A hood on the bench behind a small robot keeps hands off its mains and signal plugs. Two upright side walls already exist, each 184 mm deep and 309 mm high from the bench top, with their inner faces 107 mm apart. This piece closes the top and the rear between them; the front stays open toward the robot, and the cables come up through the bench. It must stand a push of 100 N from a hand without touching the plugs, indoors, and looks like part of the robot. We need 400 a year.

Top and rear are one strip of DC01 steel, 107 mm wide, laser-cut and bent once. Two separate plates would need a welded seam along the upper rear edge, just where it shows. The strip fits between the side walls, so its long edges lie against their inner faces and can be welded there.

The sheet is 1.5 mm thick. Held along both long edges, the rear gives about 0.3 mm under 100 N at its middle, far too little to reach a plug. The inside of the bend has a radius of 1.5 mm, one thickness, which mild steel takes easily. The top ends flush with the walls' front edges and the rear runs down to the bench, so no gap is left between it and the walls. Paint covers sheet and welds together.

CAD program (CadQuery, mm):

```python
"""Hood back. Top and back, welded in between the sides."""

import cadquery as cq

HOOD_W = 110
HOOD_L = 184
HOOD_H = 309
HOOD_T = 1.5

t = HOOD_T

# A sheet that is bent at an inner radius of one thickness
back = (
    cq.Workplane("YZ")
    .polyline([
        (-HOOD_L / 2, HOOD_H),
        (HOOD_L / 2, HOOD_H),
        (HOOD_L / 2, 0),
        (HOOD_L / 2 - t, 0),
        (HOOD_L / 2 - t, HOOD_H - t),
        (-HOOD_L / 2, HOOD_H - t),
    ])
    .close()
    .extrude(HOOD_W / 2 - t, both=True)
)
back = back.edges(cq.selectors.NearestToPointSelector((0, HOOD_L / 2 - t, HOOD_H - t))).fillet(t)
back = back.edges(cq.selectors.NearestToPointSelector((0, HOOD_L / 2, HOOD_H))).fillet(2 * t)

result = back
```
